Design the upright that carries a swinging drive frame at each end of a wafer sorter's controller, indoors at up to 50 °C, 300 a year. With the pivot axis as datum, y toward the case's long wall and z up, it joins a 1 mm steel flange, powder coated later, flat over y -5.5 to 6.5 mm and z -55 to -10; it takes the frame arm's M3 pivot screw at the datum, and an M3 lid screw at (1.5, -13.5) reaching 2.7 mm past the flange, while the arm turns 3.4 mm inside the flange. With the frame open, a 5.5 mm screw head on the arm, centred at (-8.25, 19.3), rests against it with 20 N toward the wall; another sweeps over it, its nearest edge at 24.5 mm radius, and the opening lid's skirt passes at y 7 beside the pivot and y 4.1 at z 20.

Pivot, lid screw and stop lie close to one plane, so a flat strip serves all three. It is laser cut from 3 mm S235, which leaves the arm 0.4 mm and takes tapped M3 threads: six turns for the pivot screw, five for the lid screw. The lower 43 mm lie on the flange for spot welding, and the post is coated with the case, threads masked.

The strip is 11 mm wide, centred on the pivot, which puts its inner edge at y -5.5, where the stop head lands. Its top at z 22 is above that contact and below the sweeping head. The wall-side edge tapers from pivot height to 7.5 mm width at the top, before the corners are rounded; left straight, it would meet the skirt 12.6 mm above the pivot.

The stop bends the section through the pivot hole with 20 x 19.3 = 386 N·mm. Over 59 mm³ that is 6.5 MPa, far below yield.

The model, in build123d:

```python
"""Hinge post. Carries the frame's pivot, where the origin is, and a lid screw, and its edge stops the arm. The taper clears the lid's skirt.

Drawn flat: x points to the case's long wall, y points up, and z runs through the thickness from its middle.
"""

from build123d import *

WIDTH = 168
SIDE_Y = WIDTH / 2
FLANGE_W = 14
EAR_W = 11
PANEL_H = 132.5
PIVOT_R = 6
PIVOT_Z = PANEL_H + PIVOT_R
LOCK_Y = SIDE_Y - 7  # line of the lid screw, from the case's middle
HINGE_Y, HINGE_Z = SIDE_Y - FLANGE_W + EAR_W / 2, 152
HINGE_T = 3
POST_Z = (99, 174)
POST_TIP = 7.5
CUT = Mode.SUBTRACT


def rounds(d, places, mode=CUT):
    """Circles in the open sketch."""
    with Locations(*places):
        Circle(d / 2, mode=mode)


half, (foot, top) = EAR_W / 2, (z - HINGE_Z for z in POST_Z)
with BuildPart() as post:
    with BuildSketch() as outline:
        Polygon((-half, foot), (half, foot), (half, 0), (POST_TIP - half, top), (-half, top), align=None)
        fillet(outline.vertices().filter_by(lambda corner: abs(corner.Y) > 1), 1.5)
        rounds(3, [(0, 0), (LOCK_Y - HINGE_Y, PIVOT_Z - HINGE_Z)])  # M3
    extrude(amount=HINGE_T / 2, both=True)

result = post.part
```
